- Makes one side of a drone's tail removable: it stays in the tail and slides on the boom's tail tube.
- Datum: rear end of the boom's shell, along the tube.
- Tube: 22 mm outside, 2 mm wall. It has a 4.2 mm hole underneath, 7.5 mm behind the datum, and runs on to 63 mm.
- Tail root: printed nylon, starting 14.5 mm behind the datum, with a bore of 25.2 mm, 30.5 mm deep.
- Load: about 65 N from the tail panel, in any direction.
- Field crews fit and remove the tail with one hand tool. Nothing may work loose in vibration.
- 200 a year.

Nylon would wear if a carbon tube slid in it at every rigging, so a metal sleeve takes the sliding. It is turned from 6061 bar in one piece, then anodised.

The rear 30 mm is a sleeve of 25 mm outside diameter, bonded in the tail root. The 65 N spread over 2,350 mm² of glue is next to nothing. The 22.2 mm bore guides the tube over the full 44 mm, and a small chamfer at the mouth helps to find it.

The sleeve's wall is only 1.4 mm, too thin for a thread. So the front 14 mm, which fills the gap to the boom, grows to 32 mm. That gives 4.9 mm of wall, seven turns of M4. One lock screw, with a locking patch against vibration, passes through it into the tube's hole and stops the tail from sliding or turning. The patch wears each time the screw is driven, so crews carry spares and fit a new screw after every five riggings.

The part in CadQuery (millimetres):

```python
"""Tail collar. z runs aft from its front face, which lies 0.5 mm behind the datum; +y, with the lock screw's hole, points down."""

import cadquery as cq

TUBE_D = 22
COLLAR_D, COLLAR_L, COLLAR_SLEEVE_D, COLLAR_SLEEVE_L = 32, 14, 25, 30


def turned(points):
    """A piece of revolution about z from its outline (radius, z)."""
    return cq.Workplane("XZ").polyline(points).close().revolve(360, (0, 0), (0, 1))


COLLAR_BORE = TUBE_D + 0.2


def make_collar():
    r, end = COLLAR_D / 2, COLLAR_L + COLLAR_SLEEVE_L
    collar = turned([
        (COLLAR_BORE / 2 + 0.6, 0), (r - 1.5, 0), (r, 1.5), (r, COLLAR_L - 1), (r - 1, COLLAR_L),
        (COLLAR_SLEEVE_D / 2, COLLAR_L), (COLLAR_SLEEVE_D / 2, end - 0.5),
        (COLLAR_SLEEVE_D / 2 - 0.5, end), (COLLAR_BORE / 2, end), (COLLAR_BORE / 2, 0.6),
    ])
    screw_hole = cq.Workplane("XZ", origin=(0, r, COLLAR_L / 2)).circle(4 / 2).extrude(7)
    return collar.cut(screw_hole)


result = make_collar()
```
